Each of a serving robot's three shelves is a plastic moulding that needs a load-bearing piece under it: 6,000 a year.

Datum: the shelf's middle, at the top of its lips; y rearward, z up.
- Shelf: 386 x 526 mm with low, round corners of 64 mm. Its ribs rest at z = -24. Its straight lips are hollow, 4.6 mm wide at the mouth, up to z = -2.5; opposite hollows are 376 and 516 mm apart. M4 screws from above at x ±120, y 0 and ±195.
- Support: two bracket pads, their tops at z = -26, with M4 threads at x ±178, in pairs 60 mm apart. The posts lean, so the pairs are centred at y 24, 54 or 84, depending on the shelf's height. One piece should suit all three.
- Load: 10 kg spread out, and 150 N on the front lip at y = -258.
- It should be hard to see, and safe to touch from below.

The hollow lips offer height that nobody sees. I use 2 mm S355, laser-cut, with four flanges bent up into them to z = -4.5. Each 2 mm flange has play in its 4.6 mm hollow for the error of bends and moulding.

The worst case is the highest shelf, whose front screws lie 312 mm behind the lip. The hand gives 47 N·m and the payload ahead of the screws 9 N·m. Over 540 mm³ that is 104 MPa, well under the steel's yield.

Four windows of 100 x 175 mm take out about 1.1 kg, and the bed left round them carries most of the shelf's ribs and all its screws. The flanges slope down and end beneath the low corners, 8 mm in, while the bed runs on across them. Five holes a side, 30 mm apart, fit all three pad positions. The lower edges are broken and the piece is powder-coated.

The part in CadQuery (millimetres):

```python
"""Shelf carrier. Origin: the shelf's. Its four flanges stand in the shelf's lips. Five holes a side suit the three heights on the leaning posts."""

import math
import cadquery as cq

CLEAR = {3: 3.4, 3.5: 3.8, 4: 4.5, 5: 5.5, 6: 6.6, 8: 9}  # clearance holes by screw size
SHEET_T = 2
LEAN, LEAN_Z = 8.5, 234  # the frame leans back about the line y = 0 at this height
SHELF = (386, 526, 64)
SHELF_Y, SHELF_LOW, SHELF_PITCH = 8, 508, 201
SHELVES = [SHELF_LOW + k * SHELF_PITCH for k in range(3)]
LIP_PITCH = (SHELF[0] - 10, SHELF[1] - 10)
CARRIER_Z, CARRIER_TOP, CARRIER_FLANGES, RUN_OUT = -24, -4.5, (274, 414), 36  # its bed; top, lengths and sloping ends of its flanges
SHELF_RIBS = ((-120, 0, 120), (-195, -98, 0, 98, 195))
SHELF_SCREWS = [(x, y) for x in (-120, 120) for y in (-195, 0, 195)]
COVER_SCREW = -59
PAD_X = 178


def tan(degrees):
    return math.tan(math.radians(degrees))


def frame_y(z):
    """The middle of the arch frame at that height."""
    return (z - LEAN_Z) * tan(LEAN)


FAR = 700


def bracket_y(shelf):
    return frame_y(shelf + COVER_SCREW)


def block(width, length, bottom, radius):
    """A block up to the flanges' top, its two long bottom edges rounded."""
    return (
        cq.Workplane("XY", origin=(0, 0, bottom))
        .box(width, length, CARRIER_TOP - bottom, centered=(True, True, False))
        .edges("|Y and <Z")
        .fillet(radius)
    )


def folded(pitch, length, t):
    """A bent sheet with a flange on either side; the inner radius is one thickness."""
    outside = block(pitch + t, length, CARRIER_Z - t, 2 * t)
    return outside.cut(block(pitch - t, length, CARRIER_Z, t))


PAD_PITCH = 2 * SHELF_PITCH * tan(LEAN)

toe = CARRIER_Z + 2 * SHEET_T
xs, ys = SHELF_RIBS

carrier = folded(LIP_PITCH[0], CARRIER_FLANGES[1], SHEET_T).union(
    folded(LIP_PITCH[1], CARRIER_FLANGES[0], SHEET_T).rotate((0, 0, 0), (0, 0, 1), 90)
)

for plane, length in zip(("XZ", "YZ"), CARRIER_FLANGES):  # the flanges run out under the shelf's low corners
    for side in (-1, 1):
        carrier = carrier.cut(
            cq.Workplane(plane)
            .polyline([
                (side * length / 2, toe),
                (side * length / 2, CARRIER_TOP),
                (side * (length / 2 - RUN_OUT), CARRIER_TOP),
            ])
            .close()
            .extrude(FAR, both=True)
        )

# the bed runs on across the corners
bed = cq.Workplane("XY", origin=(0, 0, CARRIER_Z))
x, y = [pitch / 2 - 3 * SHEET_T for pitch in LIP_PITCH]
half = [(CARRIER_FLANGES[0] / 2, -y), (x, -CARRIER_FLANGES[1] / 2), (x, CARRIER_FLANGES[1] / 2), (CARRIER_FLANGES[0] / 2, y)]
carrier = carrier.union(bed.polyline(half + [(-u, -v) for u, v in half]).close().extrude(-SHEET_T))

windows = (
    bed.rarray(xs[-1], ys[-1], 2, 2)
    .rect(xs[-1] - 20, ys[-1] - 20)
    .extrude(-SHEET_T)
    .edges("|Z")
    .fillet(15)
)
screws = bed.pushPoints(SHELF_SCREWS).circle(2).extrude(-SHEET_T)
pads = (
    cq.Workplane("XY", origin=(0, bracket_y(SHELVES[1]) - SHELF_Y, CARRIER_Z))
    .rarray(2 * PAD_X, PAD_PITCH / 2, 2, 5)
    .circle(CLEAR[4] / 2)
    .extrude(-SHEET_T)
)

result = carrier.cut(windows).cut(screws).cut(pads)
```
